At the inner end of a drone's right wing, one part must pass the wing's lift, 27 N centred 270 mm further out, into a 10 mm joiner tube that reaches 110 mm from the body's mid-plane. The joiner runs level across the body; the wing, which rises outward by 2.2 degrees and is set 9.5 degrees nose up to the body, starts 50 mm out. A 6 mm pin lies 50 mm ahead of the joiner and 6 mm above it, and ends 67 mm out, with an M3 locking screw through it from below at 60 mm, and the wing's own 8 mm spar begins 54 mm out and 29 mm ahead of the joiner, swept back 16.5 degrees. Thin skins lie round the part and are held by it, and liquid foam must enter the closed wing through it. The maker needs 100 a year and has no injection moulds.

Three bores at two different angles inside a wing profile suit printing, here in ASA, which bonds to the skins with a 0.2 mm glue line.

A 3 mm rib closes the wing's end up to 97% of the chord. Cut off at 86%, which is enough for the bores, it would leave the last 22 mm open between the skins, up to 6 mm high, and the foam would run out there. Only the last 5 mm before the trailing edge stays open, as a slit at most 1.2 mm high. Behind the rib, one block holds both the spar and the joiner, so the bending moment passes straight from one to the other. The joiner's bore is 60 mm long. The moment is 27 N x 270 mm = 7.3 N m, and the peak pressure 6 x 7,300 / (10 x 60²) = 1.2 MPa, which printed ASA can take. A triangular window between the two bores saves material.

A separate boss takes the pin. The locking screw's head sits in a 6.2 mm recess below, and its threaded insert goes in from above. A 7 mm hole through the rib is the way in for the foam. The wing is poured with its root raised, so the liquid runs toward the tip; the air leaves by the slit at the trailing edge, and the foam reaches that last and sets in it.

The model, in FreeCAD:

```python
"""Right wing root. The origin lies on the body's mid-plane, in the wing's chord plane; the part lies toward -x, y runs aft along the chord, z up."""

import math
import FreeCAD as App
import Part
from FreeCAD import Vector

UPPER, LOWER = 1, -1
CORE_BOND = 0.2
LEAD_IN = 0.5
M3_CLEAR, INSERT_D, INSERT_LENGTH = 3.4, 4, 4
PITCH = 10.5  # nose up, on the ground
WING_WALL = 0.5
SKIN_LAND = 0.4  # what a skin keeps of its wall at the trailing edge
WING_AT, WING_INCIDENCE, WING_DIHEDRAL = (0, 379, 14), 20, 2.2
WING = (  # x, leading edge, trailing edge, height, depth
    (20, -84, 80, 13.5, 7.5), (100, -63, 86, 12.5, 7), (200, -33, 103, 11.5, 6), (350, 18, 130, 9.5, 5), (500, 73, 157, 7, 4),
    (620, 118, 180, 5, 3), (680, 139, 191, 4, 2.4), (694, 145, 194, 3.2, 2), (700, 150, 195, 1, 1))
JOINER_AT = (380, 20)
JOINER_D = 10
JOINER_LENGTH = 220
WING_PIN_AT = (330, 26)
WING_PIN_D = 6
WING_PIN_NOSE = 7
WING_LOCK_X, WING_LOCK_Z, HEAD_SEAT = 60, (-5.2, 9.6), 6.2  # a screw through root and pin: z of its seat and of its insert's mouth
WING_SPAR_AT, WING_SWEEP, WING_SPAR_DROOP = (54, -29, 2.9), 16.5, 0.15
WING_SPAR = (8, 6, 400)
WING_ROOT, WING_SPAR_SEAT, POUR_HOLE = (50, 53, 114), 56, (26, 2, 7)  # inner face, outer face of its rib, end of its bosses; y, z and diameter
WING_ROOT_WINDOW = ((62, -20), (100, -8.5), (62, -8))  # between spar and joiner
X, Y, Z = Vector(1, 0, 0), Vector(0, 1, 0), Vector(0, 0, 1)
WING_PLANE = App.Placement(Vector(*WING_AT), App.Rotation(X, PITCH - WING_INCIDENCE) * App.Rotation(Y, -WING_DIHEDRAL))  # the left wing's chord plane, in the body's axes
WING_SPAR_LINE = App.Placement(Vector(*WING_SPAR_AT), App.Rotation(Z, WING_SWEEP) * App.Rotation(Y, WING_SPAR_DROOP))  # x along the spar, in the chord plane
ALONG_X = App.Placement(Vector(), App.Rotation(Y, 90))


def pos(*at):
    return App.Placement(Vector(*at), App.Rotation())


WING_LOCK = WING_PLANE.inverse().multVec(Vector(WING_LOCK_X, *WING_PIN_AT))


def faired(rows, s):
    """The row at s, on curves that pass through the given rows and never overshoot them."""
    keys = [r[0] for r in rows]
    k = max(i for i, key in enumerate(keys[:-1]) if key <= s)
    h = keys[k + 1] - keys[k]
    t, out = (s - keys[k]) / h, []
    for c in range(1, len(rows[0])):
        before, rate, after = [(rows[i + 1][c] - rows[i][c]) / (keys[i + 1] - keys[i]) for i in (max(k - 1, 0), k, min(k + 1, len(rows) - 2))]
        p, q = [2 * a * rate / (a + rate) if a * rate > 0 else 0 for a in (before, after)]
        out.append((1 + 2 * t) * (1 - t) ** 2 * rows[k][c] + t * (1 - t) ** 2 * h * p + t * t * (3 - 2 * t) * rows[k + 1][c] + t * t * (t - 1) * h * q)
    return out


def steps(first, last, count):
    return [first + (last - first) * k / count for k in range(count + 1)]


def curve(points):
    spline = Part.BSplineCurve()
    spline.interpolate(Points=points, Parameters=[float(k) for k in range(len(points))])
    return spline.toShape()


def closed(points):
    """A curve through the points, and a straight line back."""
    return Part.Wire([curve(points), Part.LineSegment(points[-1], points[0]).toShape()])


def thickness_form(u):
    """NACA four-digit thickness, 1 at its highest."""
    return 2.969 * math.sqrt(u) - 1.26 * u - 3.516 * u ** 2 + 2.843 * u ** 3 - 1.036 * u ** 4


def skin_point(rows, x, turn, side, offset=0.0):
    """The inner face of a skin, moved out by offset; turn runs from 0 at the leading edge to pi at the trailing edge."""
    (nose, tail, height, depth), wall = faired(rows, x), WING_WALL
    rise = (height if side == UPPER else depth) - wall

    def at(t):
        u = math.sin(t / 2) ** 2 if t < math.pi / 2 else 0.5 + (t - math.pi / 2) / math.pi
        return Vector(x, nose + wall + (tail - nose - wall) * u, math.copysign(1, t) * rise * thickness_form(u) - (wall - SKIN_LAND) * u ** 4)

    along = at(turn + 0.02) - at(turn - 0.02)
    along.normalize()
    p = at(turn) + Vector(0, -along.z, along.y) * offset
    return Vector(p.x, p.y, side * p.z)


def foil_turns(share):
    """Side and turn of points round a section that is cut off at a share of its chord."""
    turns = steps(0, share * math.pi, 12)
    return [(LOWER, t) for t in turns[:0:-1]] + [(UPPER, t) for t in turns]


def foil_core(rows, start, end, offset=-CORE_BOND, share=0.86, count=3):
    """What fills a wing from one x to another."""
    sections = [closed([skin_point(rows, x, t, side, offset) for side, t in foil_turns(share)]) for x in steps(start, end, count)]
    return Part.makeLoft(sections, True, False, False, 8)


def rod(place, d, start, end):
    """A cylinder along a place's z."""
    return Part.makeCylinder(d / 2, end - start, place.multVec(Vector(0, 0, start)), place.Rotation.multVec(Z))


def bore(place, d, floor, mouth):
    """A hole along a place's z, with a lead-in at its mouth."""
    lead_in = Part.makeCone(d / 2 + LEAD_IN + 1, d / 2, LEAD_IN + 1, place.multVec(Vector(0, 0, mouth - 1)), place.Rotation.multVec(Z))
    return rod(place, d, mouth + LEAD_IN, floor).fuse(lead_in)


def prism(points):
    """A polygon in x and y, 20 up and 20 down."""
    corners = [Vector(x, y, -20) for x, y in points]
    return Part.Face(Part.makePolygon(corners + corners[:1])).extrude(Vector(0, 0, 40))


WING_JOINER_AXIS, WING_PIN_AXIS = [WING_PLANE.inverse() * pos(0, *at) * ALONG_X for at in (JOINER_AT, WING_PIN_AT)]
WING_LOCK_AXIS = pos(WING_LOCK.x, WING_LOCK.y, 0)


def wing_root_plan():
    """The root rib, a boss for the pin, and one block that holds both joiner and spar."""
    _, outer, end = WING_ROOT
    spar = App.Placement(Vector(WING_SPAR_AT[0], WING_SPAR_AT[1], 0), App.Rotation(Z, WING_SWEEP))
    joiner = WING_JOINER_AXIS.Base.y + JOINER_D / 2 + 2.5
    ahead = [spar.multVec(Vector(along, -WING_SPAR[0] / 2 - 2.5, 0)) for along in (-6, WING_SPAR_SEAT)]
    rib = Part.makeBox(outer, 300, 40, Vector(0, -150, -20))
    width = WING_PIN_D + 7
    boss = Part.makeBox(WING_LOCK_X + WING_PIN_NOSE + 3, width, 40, Vector(0, WING_PIN_AXIS.Base.y - width / 2, -20))
    block = prism([(ahead[0].x, ahead[0].y), (ahead[1].x, ahead[1].y), (end - 0.1, joiner - JOINER_D - 5), (end - 0.1, joiner), (ahead[0].x, joiner)])
    return rib.multiFuse([boss, block]).removeSplitter()


def make_left_wing_root():
    (inner, _, end), (seat, mouth), (y, z, pour) = WING_ROOT, WING_LOCK_Z, POUR_HOLE
    root = foil_core(WING, inner, end, share=0.97)  # the rib holds the foam in, and leaves a slit for the air
    root = root.common(wing_root_plan())
    for hole in (
            prism(WING_ROOT_WINDOW),
            bore(WING_JOINER_AXIS, JOINER_D + 0.2, JOINER_LENGTH / 2 + 0.2, inner),
            bore(WING_PIN_AXIS, WING_PIN_D + 0.2, WING_LOCK_X + WING_PIN_NOSE + 1, inner - 0.3),
            rod(WING_SPAR_LINE * ALONG_X, WING_SPAR[0] + 0.2, 0, 70),
            rod(pos(0, y, z) * ALONG_X, pour, 0, end),
            rod(WING_LOCK_AXIS, M3_CLEAR, seat, mouth),
            rod(WING_LOCK_AXIS, HEAD_SEAT, -15, seat),
            rod(WING_LOCK_AXIS, INSERT_D, mouth - INSERT_LENGTH, 15)):
        root = root.cut(hole)
    return root


left = make_left_wing_root()

result = left.mirror(Vector(0, 0, 0), X)
Part.show(result)
```
